- Job: carry up to 200 µl of liquid on a hand-held air-displacement pipette, then be thrown away.
- Datum: the tip's top face; depths run down from it.
- Pipette shaft: 4.75 mm across its end, widening 0.07 mm per mm, seated 7 mm deep. Shafts of the same taper with a 4.55 mm end go about 10 mm deep. Both must seal; mounting on the standard shaft takes at most 40 N.
- Ejector: a flat sleeve pushes on the top face, which must be 6.4 to 7.4 mm across.
- Rack: the tip hangs in a 4.9 mm hole, with 18 mm of room above the deck and 40 mm below. Mounting pushes reach 67 N.
- Keep 2 mm of air above the liquid.
- Loose tips must not jam together.
- Autoclaved at 121 °C; meets water, ethanol and dilute bleach.
- 100 million a year, under 0.5 US cent each.

The price rules out a separate seal, so the tip is one injection moulding in medical polypropylene, which withstands the autoclave and stretches onto the shaft.

Full contact with the shaft would push the mounting force too high. Rounded rings, 0.05 mm high, touch it instead. Those at 3 and 5.5 mm deep grip the standard shaft with 0.04 mm of press; the one at 9 mm adds a seal on slim shafts.

The cone is 4.7 mm across at the top to pass the deck hole. Its 35 mm length holds 167 µl, and the rest rises 2.5 mm into the 16 mm collar, still clear of the shaft.

The collar's square end and six rib ends bear on about 4 mm² of deck, or about 17 MPa at 67 N. The rib ends are 5.8 mm across, too wide for another tip's 5.5 mm mouth, so they stop on its rim before the collar can wedge. Below the 0.4 mm band at the top, the outside narrows all the way down, so the mould draws off along the axis.

The part in CadQuery (millimetres):

```python
"""Tip, upright: its orifice is on z = 0 and its top face, from which depths run down, on z = LENGTH."""

import cadquery as cq

LENGTH = 51
RIM_D, RIM_H = 7.3, 0.4
FLARE_D, FLARE_DEPTH = 6.2, 1.4
STEP_DEPTH, STEP_H = 7, 0.5
STEP_UPPER_D, STEP_LOWER_D = 5.7, 5.5
COLLAR_END_D, COLLAR_H = 5.3, 16
SHOULDER_Z = LENGTH - COLLAR_H
RIB_COUNT, RIB_EDGE_R = 6, 0.2
RIB_ROOT_R = 0.12
RIB_TOP_D, RIB_TOP_W = 7.25, 0.9
RIB_END_D, RIB_END_W = 5.8, 0.6
CONE_D = 4.7
CONE_BORE = 4  # 200 µl stands 2.5 above the shoulder
BEVEL_D, BEVEL_H = 1.25, 0.9
END_D = 0.9
ORIFICE_D = 0.5
SOCKET_D, SOCKET_TAPER, SOCKET_DEPTH = 5.2, 0.07, 10  # taper on the diameter
SEAT_DEPTH = 7  # end of the seated shaft, with 0.04 of press
MOUTH_D = 5.5
LEAD_IN = 1.3
SEAL_DEPTHS = (SEAT_DEPTH - 4, SEAT_DEPTH - 1.5)  # two rings on the shaft's flank seal it and keep the tip from rocking
DEEP_RING_DEPTH = 9  # for slimmer shafts, which go further in
RING_W, RING_H = 0.6, 0.05  # round, to strip off the core


def socket_point(depth, proud=0):
    """(r, z) on the socket's relieved wall at a depth, or so far proud of it."""
    return (SOCKET_D - SOCKET_TAPER * depth) / 2 + RING_H - proud, LENGTH - depth


def make_bore():
    """The room inside: orifice, liquid cone, socket and lead-in."""
    profile = (
        cq.Workplane("XZ")
        .moveTo(0, 0)
        .lineTo(ORIFICE_D / 2, 0)
        .lineTo(CONE_BORE / 2, SHOULDER_Z)
        .lineTo(*socket_point(SOCKET_DEPTH))
    )
    # Sealing rings
    for depth in reversed((*SEAL_DEPTHS, DEEP_RING_DEPTH)):
        profile = profile.lineTo(*socket_point(depth + RING_W / 2)).threePointArc(
            socket_point(depth, RING_H), socket_point(depth - RING_W / 2)
        )
    return (
        profile.lineTo(*socket_point(LEAD_IN))
        .lineTo(MOUTH_D / 2, LENGTH)
        .lineTo(0, LENGTH)
        .close()
        .revolve(360, (0, 0, 0), (0, 1, 0))
    )


def make_rib():
    """A rib with rounded edges; it narrows from the rim to the shoulder, for draft."""
    sections = [
        cq.Sketch()
        .rect(across / 2, width)
        .vertices()
        .fillet(RIB_EDGE_R)
        .moved(cq.Location(cq.Vector(across / 4, 0, z)))
        for z, across, width in ((SHOULDER_Z, RIB_END_D, RIB_END_W), (LENGTH - RIM_H, RIB_TOP_D, RIB_TOP_W))
    ]
    return cq.Workplane("XY").placeSketch(*sections).loft(ruled=True)


def is_root(edge):
    """Whether an edge runs up the collar wall beside a rib; the rib's own edges are longer."""
    return (
        SHOULDER_Z < edge.Center().z < LENGTH - RIM_H
        and RIB_ROOT_R < edge.BoundingBox().zlen < COLLAR_H - FLARE_DEPTH
    )


# Bevel, cone, stepped collar wall, flare and rim
tip = (
    cq.Workplane("XZ")
    .polyline(
        [
            (0, 0),
            (END_D / 2, 0),
            (BEVEL_D / 2, BEVEL_H),
            (CONE_D / 2, SHOULDER_Z),
            (COLLAR_END_D / 2, SHOULDER_Z),
            (STEP_LOWER_D / 2, LENGTH - STEP_DEPTH - STEP_H),
            (STEP_UPPER_D / 2, LENGTH - STEP_DEPTH),
            (FLARE_D / 2, LENGTH - FLARE_DEPTH),
            (RIM_D / 2, LENGTH - RIM_H),
            (RIM_D / 2, LENGTH),
            (0, LENGTH),
        ]
    )
    .close()
    .revolve(360, (0, 0, 0), (0, 1, 0))
)

# Ribs, blended into the wall along their roots
rib = make_rib()
for i in range(RIB_COUNT):
    tip = tip.union(rib.rotate((0, 0, 0), (0, 0, 1), i * 360 / RIB_COUNT))
tip = tip.edges().filter(is_root).fillet(RIB_ROOT_R)

result = tip.cut(make_bore())
```
